Please close the top of a wall-hung control cabinet. The body is one folded sheet of 304, a back and two sides, 400 wide and 196 deep outside. Its sides end at the front in flanges 16 wide that turn inwards, leaving 368 between them.

A door closes on the front. Its hollow seal is 10 wide, and its outer edge runs 4.5 inside the cabinet's outline. It needs a flat seat along the top as well, level with the side flanges.

Two door pegs, 6 thick, enter the cabinet 20 below your top face, 120 either side of the middle. While the door is shut, your part must stop them from rising, so that the door can't be lifted off its hinges.

Splashes and wet wiping; 40 a year.

One folded sheet does all three jobs. The flat is 400 × 196 and covers the body's upper edges, where it is welded. Its front edge bends down into a lip 16 deep.

The seal bears from 4.5 to 14.5 below the top, so the lip gives it a seat over its full width. The pegs' upper sides lie 17 below the top. That leaves them 1 mm under the lip: free to swing in, but caught as soon as someone lifts the door.

The lip is 367.6 long and fits between the side flanges with 0.2 at each end, which the weld closes. Slots 2 wide at its ends let it bend without tearing the flat. Left open, each slot would be a hole of 2 × 3 through the top, just behind the side flange, where splashes would run into the cabinet. So once the sheet is bent and sits on the body, the weld at the lip's ends runs on into both slots and fills them, with filler rod. It is ground flush, for the cloth and for the seal.

The material is 1.52 sheet in 304, laser-cut and bent. It carries nothing but the seal's pressure and the pegs' push when someone lifts the door, and needs no paint in the wet.

The part in build123d (millimetres):

```python
"""Cabinet roof, built upside down: z = 0 is its top face, y = 0 its back edge, and the lip rises at the front."""

from build123d import *

T1 = 1.52
WELD_GAP = 0.4  # both ends of the lip together, between the side flanges
CAB_W = 400
CAB_D = 196
CAB_LIP = 16
HANGING = (Align.CENTER, Align.CENTER, Align.MAX)
CUT = Mode.SUBTRACT


def pm(offset, middle=0):
    return (middle - offset, middle + offset)


def slab(x, y, z, mode=Mode.ADD):
    """A block; each size is (from, to), or a length about 0."""
    spans = [v if isinstance(v, tuple) else pm(v / 2) for v in (x, y, z)]
    with Locations(tuple(sum(s) / 2 for s in spans)):
        Box(*(abs(b - a) for a, b in spans), mode=mode)


def fold(edge, width, height, t, wings=0, radius=None):
    """Bends a wall up from an edge of a sheet. The edge's x points off the sheet, and z = 0 is the outer face. Wings close the corners of a box."""
    r = radius or t
    with BuildSketch(Plane(edge * Plane.XZ.location)) as bend:
        with Locations((0, r + t)):
            Circle(r + t)
            Circle(r, mode=CUT)
        Rectangle(r + t, r + t, align=(Align.MIN, Align.MIN), mode=Mode.INTERSECT)
        with Locations((r, r + t)):
            Rectangle(t, height - r - t, align=(Align.MIN, Align.MIN))
    extrude(bend.sketch, amount=width / 2, both=True)
    if wings:
        with Locations(edge * Pos(r + t / 2, 0, height)):
            Box(t, width + 2 * wings, height - r - 2 * t, align=HANGING)


with BuildPart() as roof:
    lip, edge = CAB_W - 2 * CAB_LIP - WELD_GAP, CAB_D - 2 * T1
    with BuildSketch():
        RectangleRounded(CAB_W, CAB_D, 2 * T1, align=(Align.CENTER, Align.MIN))
    extrude(amount=T1)
    slab(lip, (edge, CAB_D), (0, T1), CUT)
    for x in pm(lip / 2 + 1):  # bend reliefs, filled with weld once the roof is on the body; drawn open
        slab(pm(1, x), (edge - T1, CAB_D), (0, T1), CUT)
    fold(Pos(0, edge) * Rot(0, 0, 90), lip, CAB_LIP, T1)

result = roof.part
```
